Our gripper pushes a 300 mm silicon wafer home with two rollers, which turn freely as the wafer centres itself. Design the roller.

Heights count up from the pin head under it.

- Pin: 4.95 mm journal, upright. The arm that holds it begins at 3.5 mm.
- Wafer: 0.775 mm thick, mid-plane at 1.14 mm. When gripped, its centre is 161 mm from the pin's axis. Touch only its outer 1 mm, and don't let it climb.
- Below: a fixed rib at -0.5 mm. A wall stands 12.5 mm from the axis.
- Other wafers in the carrier come within 12.86 mm of the axis when the gripper is open. Leave them 1 mm.

The grip, 12 N at most, puts 6.5 N on each roller. Wafers arrive at up to 80 °C and must not be charged. Air is ISO class 3, without lubricant. 600 a year.

Contact with the wafer decides the material: static-dissipative PEEK hardly charges the silicon, stands 80 °C and runs dry on a steel pin. The roller is turned, with vee and bore in one chucking so that the rim runs true.

The radius follows from the positions: 161 - 150 = 11 mm at the waist. The waist lies 1.14 mm above the lower face, level with the wafer's mid-plane. From there the rim widens by 10° both ways and reaches 11.4 mm at the top. This shallow vee keeps the edge from climbing, yet overhangs the wafer by only 0.4 mm, well within the outer 1 mm. Other wafers keep more than 1.4 mm of clearance.

The height of 3.4 mm leaves 0.1 mm of end play under the arm. The bore is 5 mm, 0.05 mm over the journal, with 0.3 mm chamfers. Its 2.8 mm of bearing length carries 6.5 / (4.95 x 2.8) = 0.5 MPa.

The part in OpenSCAD (millimetres):

```openscad
// Grip roller, standing on the pin head at z = 0.
// The levels among the constants count up from the gripper's mounting face, 12 mm below the pin head.

$fn = 96;

SMALL_LEAD_IN = 0.3;
WAFER_T = 0.775;
FLANGE_T = 4;
LEVEL_GAP = 0.5;
BASE_Z = FLANGE_T + LEVEL_GAP;
BASE_T = 8;
DECK = BASE_Z + BASE_T;
SEAT = 9;
BLADE_T = 2.5;
BLADE_TOP = SEAT + BLADE_T;
WAFER_Z = BLADE_TOP + 1.25; // underside of the wafer at its edge
CYL_H = 13.4;
AXIS_Z = DECK + CYL_H / 2;
HUB_H = 7.4;
YOKE_Z = AXIS_Z - HUB_H / 2;
ROLLER_R = 11;
ROLLER_H = 3.4;
ROLLER_VEE = 10;
ROLLER_BORE = 5;
ROLLER_END_PLAY = 0.1;
ROLLER_Z = YOKE_Z - ROLLER_END_PLAY - ROLLER_H;

// (radius, z) from the bottom up: a shallow vee that keeps the wafer's edge from riding up.
function roller_flank() =
    let (waist = WAFER_Z + WAFER_T / 2 - ROLLER_Z)
    [for (z = [0, waist, ROLLER_H]) [ROLLER_R + abs(z - waist) * tan(ROLLER_VEE), z]];

// (radius, z) from the top down, with a lead-in at each rim.
function roller_bore() =
    let (r = ROLLER_BORE / 2)
    [
        [r + SMALL_LEAD_IN, ROLLER_H],
        [r, ROLLER_H - SMALL_LEAD_IN],
        [r, SMALL_LEAD_IN],
        [r + SMALL_LEAD_IN, 0]
    ];

module roller() {
    rotate_extrude()
        polygon(concat(roller_flank(), roller_bore()));
}

roller();
```
